- Passes the grip force from a soft pad to a force sensor, and must lose none of it on the way.
- Datum: the face of the sensor's board, which is also the back of a 2 mm thick cover plate.
- The sensor's stud stands 3 mm up from there and is 5.95 mm across. The button is glued to it.
- It passes through a 12 mm hole in the cover plate, on the stud's axis.
- A rubber disc, 2 mm thick, is glued on its front. The disc's outer face must stand 7 mm above the datum.
- The sensor reads up to 50 N. Objects may also push from the side.
- Dry room; 12 a year.

Any contact with the plate or the board would carry force past the sensor. So the button is 11 mm across in the 12 mm hole, and it starts 0.5 mm above the board. From there to the back of the rubber is 4.5 mm, which is its length.

A socket 6 mm across and 2.5 mm deep fits over the stud and bottoms on its end. The push goes straight in through the 2 mm floor, and the 0.05 mm of play holds the glue. The socket wall also takes side pushes, which a flat glued joint would take badly. At 50 N the stud's end presses with 50 / 28 = 1.8 MPa, so a plastic will do.

I turn it from ABS rod, which is light, cuts cleanly and bonds well. For twelve pieces a mould makes no sense.

The part in OpenSCAD (millimetres):

```openscad
// Pad button. z = 0 is its back end, 0.5 mm above the face of the sensor's board; the rubber goes on the top.

$fn = 96;

PLATE_T = 2;
PAD_D = 11;
PAD_PROUD = 5;
RUBBER_T = 2;
BUTTON_GAP = 0.5;
FORCE_STUD_D = 6;
FORCE_STUD_H = 3;
BUTTON_LENGTH = PLATE_T + PAD_PROUD - RUBBER_T - BUTTON_GAP;
BUTTON_SOCKET = FORCE_STUD_H - BUTTON_GAP;
eps = 0.01;

module button() {
    difference() {
        cylinder(d = PAD_D, h = BUTTON_LENGTH);
        translate([0, 0, -eps])
            cylinder(d = FORCE_STUD_D, h = BUTTON_SOCKET + eps);
    }
}

button();
```
